The front of a robot's camera pod is closed by a flat part that also holds the camera's window. It ends a plastic sleeve of 39 × 55 mm with 7 mm corners, and presses on a 2 mm wide foam strip round the sleeve's rim. Four posts with M3 threads 7.5 mm deep stand behind it on a 25 × 41 mm pattern and take M3 × 8 button-head screws. A round glass window, 22 mm across and 1.1 mm thick, is glued to its back on the centre line, in front of the lens. It leads the way when the robot reaches into a carton, so it takes the first knocks. Water jets must not get in. 500 will be made each year.

A flat piece with five holes needs no mould: I cut it by laser from 5052 aluminium sheet, tumble the edges smooth and paint it.

The sheet is 3.04 mm thick. It takes the knocks in front of the glass, and it bridges the 41 mm between screws without bowing off the foam. An M3 × 8 screw then still goes about 5 mm into its post.

The outline matches the sleeve, so the seam is flush. The lens opening is Ø17, which leaves a 2.5 mm ring of metal for the glue under the Ø22 window. With the glass behind the plate, a jet presses it away from its seat, so the glue has to run unbroken all the way round; in return the window sits 3 mm back from anything the pod bumps into. The screw holes are 3.4 mm, enough play to settle the plate on the sleeve before tightening. They lie inside the foam strip, so with dry screws a jet would get in under the heads: each screw needs medium thread locker on its thread and all round under its head, to seal the hole.

The part in build123d (millimetres):

```python
"""Pod plate."""

from build123d import *

CLEARANCE = {2: 2.4, 2.5: 2.9, 3: 3.4, 4: 4.5, 5: 5.5, 6: 6.6, 8: 9, 10: 11, 14: 15.5}
POD_NOSE = ((0, 46, 62, 12), (-30, 43.5, 59.5, 10.5), (-62, 39, 55, 7))
POD_PLATE = 3.04
POD_POSTS = (25, 41)
LENS_HOLE = 17

with BuildPart() as plate:
    with BuildSketch():
        RectangleRounded(*POD_NOSE[-1][1:])
        Circle(LENS_HOLE / 2, mode=Mode.SUBTRACT)
        with GridLocations(*POD_POSTS, 2, 2):
            Circle(CLEARANCE[3] / 2, mode=Mode.SUBTRACT)
    extrude(amount=POD_PLATE)

result = plate.part
```
